- The pin on which a sprung wheel arm of a floor robot swings through 20°.
- Two plastic lugs carry it, each 4 mm thick, with their middles 33 mm apart and holes of 3.94 mm.
- Between them turns the arm's boss, 28.4 mm long. It has a bronze bush of 4.03 mm bore at the inner end and a plastic bore of 4.15 mm at the outer end.
- The pin goes in from the inner side and must not turn or creep out. It may not stand out past the lugs.
- Worst load: 30 N across the pin, from the spring and the wheel's pull together.
- Damp dust from the floor reaches it.
- Needed: 120,000 a year.

The bores settle the diameter at 4 mm. Strength is then no issue: even with all 30 N at mid-span, 30 × 33/4 = 248 N·mm on a section modulus of 6.3 mm³ gives 39 MPa, low for steel.

Over the outer faces the lugs measure 37 mm. The pin is 36 mm long, so each end stays 0.5 mm inside. Both ends have a 0.4 mm chamfer, which leads the pin through the inner lug, bush and outer lug in one push.

A straight knurl over 3 mm of one end bites into the inner lug and stops the pin turning, so no clip or head is needed. A knurl of 4 mm would be too long: the lug covers only 3.5 mm of that end, and the boss starts (33 − 4 − 28.4)/2 = 0.3 mm further on, so the knurl's ridges would reach 0.2 mm into the bush and score or jam it. At 3 mm it ends 0.5 mm inside the lug, and the rest stays smooth for the bush. The model below lists the knurl's length but doesn't draw its ridges.

At 120,000 a year a header makes such pins from wire with hardly any waste. C10C forms well cold but rusts, so the pins are zinc-plated.

The model, in CadQuery:

```python
"""Arm pivot."""

import cadquery as cq

PIVOT_D = 4
LENGTH = 36
EDGE = PIVOT_D / 10

result = (
    cq.Workplane("XY")
    .circle(PIVOT_D / 2)
    .extrude(LENGTH)
    .faces("<Z or >Z")
    .edges()
    .chamfer(EDGE)
)
```
